A robot's exchangeable battery hangs in a pocket in its belly, and this open-topped case holds the 0.72 kg lithium-ion pack, 148.5 x 71.3 x 35.5 mm over its terminals, with a 2 mm lid to close it. The pocket is 156 x 79 mm with 4 mm corners and one of 16; from its centre and ceiling, M4 threads lie at ±87 mm lengthwise, in seats 30.5 mm down with 196 x 22 mm of room, and a blind-mating plug, 10 mm deep below the lid, stands at 67 mm. A 3 mm metal plate with M3 screws at (±71.8, ±17) mm covers the underside against stones; the battery goes in by hand one way round, meets rain and mud, must contain a cell fault's flames and release pressure, and 200 are needed a year.

Cells call for a flame-retardant plastic, and 200 a year pays for a mould: PA6-GF30 V0, with a 2 mm floor and walls of 2.2 mm up to the ears' upper faces, from where the draft thins them to 1.6 mm at the rim.

- **Fit.** The outside follows the pocket with 0.6 mm of play. The one large corner stops it going in reversed.
- **Ears.** Two ears, 20 mm wide and 4 mm thick, take captive screws. If a jolt of 10 g acts on a 1 kg battery, each carries 50 N at 9.6 mm from the wall: 480 N mm / 53 mm³ = 9 MPa at the root.
- **Draft.** The case is widest at the ears' upper faces and tapers both ways from there, so the mould parts at that level.
- **Stones.** The walls run 2 mm below the floor. A dented plate has that gap to cross before it reaches the cells. Four bosses hold M3 inserts for it.
- **Plug.** Two ribs inside the end wall back it against the push of mating.
- **Pressure.** A 3 mm hole, drilled in the end wall, is covered from inside by a membrane vent. It evens out everyday pressure, but is far too small for a cell fault: a 3 Ah cell can give off some 5 litres of gas in two seconds, which takes about 2.5 bar to pass 7 mm², and so puts 0.25 N/mm² x 11 000 mm² = 2.8 kN on the lid. A larger hole there would not do, as the play lets the end wall lie against the pocket's, which shuts it. So the floor has a 12 mm hole of its own, 66 mm from the middle at the end without the plug, where the cells leave room above it. Inside, a strip of steel mesh, 14 x 22 mm and 0.5 mm thick, is glued over it before the cells go in, against flames and stones. From below, a 15 mm self-adhesive vent closes it, which bursts open below 0.2 bar and so keeps the lid's load to 0.02 N/mm² x 11 000 mm² = 220 N. With 40% of the mesh open, 113 mm² x 0.4 = 45 mm² then pass the same gas at some 0.07 bar. The metal plate is still closed there and would shut the gas in, so before the case is made it must get a 16 mm hole below the vent, wide enough to let the torn vent out; its designer is asked for it. The plate's screws fit either way round, so whoever puts it on checks that the vent shows in its hole. A stone can still tear the vent there, and let water in; how case, lid and vent stand a cell fault, also with dried mud in the plate's hole, is to be tested.

The part in build123d (millimetres):

```python
"""Battery case."""

import math
from build123d import *

SIDES = (-1, 1)
DRAFT = 0.6
LEAN = math.tan(math.radians(DRAFT))
BOSS_R = 1
INSERT_L = {3: 5, 4: 8}
POCKET = (156, 79)
POCKET_TOP = -3.5
POCKET_KEY_R = 16
BATTERY_PLAY, BATTERY_H, CASE_T, CASE_WALL = 0.6, 40, 2, 2.2
BATTERY_EAR_W, BATTERY_EAR_SEAT, BATTERY_EAR_T, BATTERY_SCREW_X = 20, -34, 4, 87
RETAINER = (7, 3, 0.8)
BATTERY_GAP = 0.5
BATTERY_BOTTOM = POCKET_TOP - BATTERY_GAP - BATTERY_H
EAR_Z = BATTERY_EAR_SEAT - BATTERY_BOTTOM
PLUG_RIB_X = 68.2
PLUG_RIB_Y = 14.5
PLUG_RIB_T = 1.6
SKID_BOSS = (8, 7)
CASE_VENT_Z = 18
CASE_VENT_D = 3
BURST_VENT_X, BURST_VENT_D = -66, 12  # in the floor, at the end without the plug, where the cells leave room above it
CRUSH_GAP = 2
SKID = [size - 2 * BATTERY_PLAY for size in POCKET]
SKID_SCREWS = [(side * 71.8, way * 17) for side in SIDES for way in SIDES]
PLUG_H = 10
X, Y, Z = Vector(1, 0, 0), Vector(0, 1, 0), Vector(0, 0, 1)


def outline(corners):
    """A face through corners (x, y) or (x, y, radius)."""
    with BuildSketch(mode=Mode.PRIVATE) as sketch:
        with BuildLine():
            Polyline(*(c[:2] for c in corners), close=True)
        make_face()
        for c in corners:
            if len(c) > 2:
                fillet(sketch.vertices().sort_by_distance((c[0], c[1], 0))[0], c[2])
    face = sketch.face()
    return face if face.normal_at().Z > 0 else -face


def rounded_box(size, radius, x=0, y=0):
    """A rectangular face with round corners."""
    return outline([(x + u * size[0] / 2, y + v * size[1] / 2, radius) for u, v in ((-1, -1), (1, -1), (1, 1), (-1, 1))])


def grown(face, by):
    """A face with its edge moved out."""
    face = Face(face.outer_wire().offset_2d(by)) if by else face
    return face if face.normal_at().Z > 0 else -face


def drafted(face, wide, narrow, at=0, by=0):
    """A prism from height wide to height narrow, with the mould's draft; at height `at` it is `by` larger than face."""
    way = math.copysign(1, narrow - wide)
    ends = [grown(face, by + LEAN * way * (at - z)).outer_wire().moved(Pos(0, 0, z)) for z in (wide, narrow)]
    return Solid.make_loft(ends, ruled=True)


def eased(body, way, radius):
    """A prism with the edge of its upper (1) or lower (-1) end rounded."""
    return body.fillet(radius, body.faces().sort_by(Axis((0, 0, 0), Z * way))[-1].edges())


def disc(x, y, d):
    return Pos(x, y) * Face(Wire.make_circle(d / 2))


def with_posts(face, posts, radius, way=1):
    """A wall's outline with the posts (x, y, diameter) that stand against its outside (1) or inside (-1), blended in."""
    with BuildSketch(mode=Mode.PRIVATE) as sketch:
        add(grown(face, way * radius))
        add([disc(x, y, d + 2 * radius) for x, y, d in posts], mode=Mode.ADD if way > 0 else Mode.SUBTRACT)
    return grown(sketch.face(), -way * radius)


def rod(start, way, d, length):
    return Solid.make_cylinder(d / 2, length, Plane(start, z_dir=way))


def hollowed(skin, room):
    with BuildPart() as piece:
        add(skin)
        add(room, mode=Mode.SUBTRACT)
    return piece.part


def pocket_face():
    w, h = POCKET[0] / 2, POCKET[1] / 2
    return outline([(-w, -h, 4), (w, -h, 4), (w, h, POCKET_KEY_R), (-w, h, 4)])


def battery_face():
    return grown(pocket_face(), -BATTERY_PLAY)


def battery_case_form():
    """The case's outside and the room inside it; it is widest at the top of its two ears. z = 0 is under its floor: below that, its walls hold the skid plate off the cells. Two ribs back the plug."""
    rim, end, (boss_d, boss_top) = BATTERY_H - CASE_T, SKID[0] / 2, SKID_BOSS
    ear_face = rounded_box((2 * BATTERY_SCREW_X + BATTERY_EAR_W, BATTERY_EAR_W), BATTERY_EAR_W / 2 - 0.5)
    root, tip, under = end - 0.1, BATTERY_SCREW_X + BATTERY_EAR_W, EAR_Z - BATTERY_EAR_T
    ear_section = [(root, EAR_Z + 2), (root, EAR_Z, BOSS_R), (tip, EAR_Z), (tip, under), (root, under, BOSS_R), (root, under - 2), (end - 1, under - 2), (end - 1, EAR_Z + 2)]
    ear = Solid.extrude(Plane.XZ.offset(BATTERY_EAR_W) * outline(ear_section), Y * 2 * BATTERY_EAR_W) & drafted(ear_face, rim, 0, EAR_Z)
    crush_room = with_posts(grown(battery_face(), -CASE_WALL), [(x, y, boss_d) for x, y in SKID_SCREWS], CASE_WALL / 2, -1)
    with BuildPart() as skin:
        add([drafted(battery_face(), EAR_Z, z, EAR_Z) for z in (-CRUSH_GAP, rim)])
        with PolarLocations(0, 2):
            add(ear)
        add(eased(drafted(crush_room, -CRUSH_GAP - 1, 0), 1, BOSS_R), mode=Mode.SUBTRACT)
        add([rod((x, y, -CRUSH_GAP), Z, 4, INSERT_L[3] + 1.5) for x, y in SKID_SCREWS], mode=Mode.SUBTRACT)
        add([rod((side * BATTERY_SCREW_X, 0, EAR_Z), -Z, 5.2, BATTERY_EAR_T) for side in SIDES], mode=Mode.SUBTRACT)
    with BuildPart() as room:
        add(eased(drafted(battery_face(), BATTERY_H, boss_top, EAR_Z, -CASE_WALL), -1, BOSS_R))
        add(eased(drafted(crush_room, BATTERY_H, CASE_T, EAR_Z), -1, BOSS_R))
        add([drafted(rounded_box((end - PLUG_RIB_X, PLUG_RIB_T), 0.5, (end + PLUG_RIB_X) / 2, way * PLUG_RIB_Y), 0, rim - PLUG_H, rim - PLUG_H) for way in SIDES], mode=Mode.SUBTRACT)
        add([rod((side * BATTERY_SCREW_X, 0, EAR_Z - RETAINER[2] - 0.2), Z, RETAINER[0] + 2, BATTERY_EAR_T) for side in SIDES])
    return skin.part, room.part


with BuildPart() as piece:
    add(hollowed(*battery_case_form()))
    add(rod((SKID[0] / 2, 0, CASE_VENT_Z), -X, CASE_VENT_D, CASE_WALL + 1), mode=Mode.SUBTRACT)
    add(rod((BURST_VENT_X, 0, -1), Z, BURST_VENT_D, CASE_T + 2), mode=Mode.SUBTRACT)  # lets out a cell fault's gas

result = piece.part
```
